- Carries the free end of a rubber track that moves a robot over window glass.
- Belt: toothed inside, 5 mm pitch, 50 teeth of 1.2 mm height, 18 mm wide, 21.05 mm inside radius on the pulley.
- The two axles are 57.9 mm apart, which stretches the belt by 0.3% to 15 N.
- It turns on a fixed 4 mm axle through a bronze bush: 7 mm outside, 12 mm long, with a 9 mm flange 1 mm thick. Datum is the belt's middle plane; the bush reaches 6 mm to either side.
- Case walls stand 9.7 mm to either side. Bosses round the axle end 6.3 mm from the middle.
- Load from the glass: about 16 N, at 30 rpm, both ways.
- The belt must not wander off, though nothing guides its edges but the case walls, 0.7 mm away.
- Damp; 60,000 a year.

The axle spacing sets the tooth count. The stretched belt is 250.8 mm long; less two runs of 57.9 mm, 135 mm is left for the wraps, or 27 teeth of 5 mm.

Acetal runs well against the rubber teeth, and injection moulding forms all 27 grooves at once. The mould parts at the middle of the rim, and a draft of 0.6° either way makes the rim 0.1 mm higher in radius there. That crown draws the belt toward the middle, but a toothed belt can't be trusted to follow it. What keeps the belt on without flanges is the case, whose walls stop its edges after 0.7 mm.

The rim is 1.6 mm thick under the grooves. A 2 mm web joins it to a 10.7 mm hub, so nothing is thick enough to sink badly. The rim ends 9.2 mm from the middle on one side and 8.9 mm on the other, where the gate's mark needs room to the case.

The bush presses into a 6.92 mm bore until its flange stops on the hub. Its ends, not the rim, meet the case.

CAD program (CadQuery, mm):

```python
"""Idler."""

import math
import cadquery as cq

DRAFT = 1.0
RIB_DRAFT = 0.6
INSIDE_ROUND = 0.7
PULLEY_TEETH = 27
PULLEY_R, PULLEY_HALF, BELT_TOOTH = 21.05, 9.2, 1.2
BUSH_D = 7
BUSH_L = 12
BUSH_FLANGE = 1
HUB_D = 11
CHEEK_IN = 9.7

SEAT_CHAMFER = 0.4

PULLEY_BORE, PULLEY_WEB = 36, 1
PULLEY_GATE_END = 0.8 - CHEEK_IN  # the gate's vestige on the rim's end keeps clear of the case wall


def rim(z):
    """The rim's outside; the draft from its middle crowns it, which helps the belt to run true."""
    return PULLEY_R - abs(z) * math.tan(math.radians(RIB_DRAFT)), z


def wall(z):
    """The rim's inside, narrowing toward the web."""
    return PULLEY_BORE / 2 - (PULLEY_HALF - abs(z)) * math.tan(math.radians(DRAFT)), z


def hub(z):
    """The hub's outside, widening toward the web."""
    return (HUB_D - 0.3) / 2 + (PULLEY_HALF - abs(z)) * math.tan(math.radians(DRAFT)), z


def pulley_blank():
    """Rim, web and hub; the bush is pressed in until its flange stops on the hub."""
    shoulder = BUSH_L / 2 - BUSH_FLANGE
    hub_end = 0.1 - BUSH_L / 2
    bore = (BUSH_D - 0.08) / 2
    seat = (BUSH_D + 0.7) / 2
    profile = [
        (bore, hub_end),
        hub(hub_end),
        hub(-PULLEY_WEB),
        wall(-PULLEY_WEB),
        wall(PULLEY_GATE_END),
        rim(PULLEY_GATE_END),
        rim(0),
        rim(PULLEY_HALF),
        wall(PULLEY_HALF),
        wall(PULLEY_WEB),
        hub(PULLEY_WEB),
        hub(shoulder),
        (seat, shoulder),
        (bore, shoulder - (seat - bore)),
    ]
    return cq.Workplane("XZ").polyline(profile).close().revolve(360, (0, 0, 0), (0, 1, 0))


def groove_outline(z):
    """Groove for the T5 tooth, wider by the draft at height z and open past the rim."""
    root = PULLEY_R - BELT_TOOTH - 0.25
    mouth, floor = 1.55 / PULLEY_R, 1 / root
    x0, y0 = root * math.cos(floor), root * math.sin(floor)
    slope = (PULLEY_R * math.sin(mouth) - y0) / (PULLEY_R * math.cos(mouth) - x0)
    grow = abs(z) * math.tan(math.radians(RIB_DRAFT))
    inner, outer = x0 - grow, PULLEY_R + 1

    def half(x):
        return y0 + slope * (x - x0) + grow * math.hypot(1, slope)

    return [(outer, -half(outer)), (inner, -half(inner)), (inner, half(inner)), (outer, half(outer))]


def grooves(end):
    """All the grooves from the rim's middle to one end."""
    groove = (
        cq.Workplane("XY")
        .polyline(groove_outline(0)).close()
        .workplane(offset=end)
        .polyline(groove_outline(end)).close()
        .loft(ruled=True)
        .val()
    )
    return cq.Workplane("XY").polarArray(0, 0, 360, PULLEY_TEETH).eachpoint(lambda loc: groove.moved(loc))


idler = (
    pulley_blank()
    .edges("%CIRCLE")
    .filter(lambda e: abs(abs(e.Center().z) - PULLEY_WEB) < 0.01)
    .fillet(INSIDE_ROUND)
)
for end in (PULLEY_HALF, PULLEY_GATE_END):
    idler = idler.cut(grooves(end))

result = idler
```
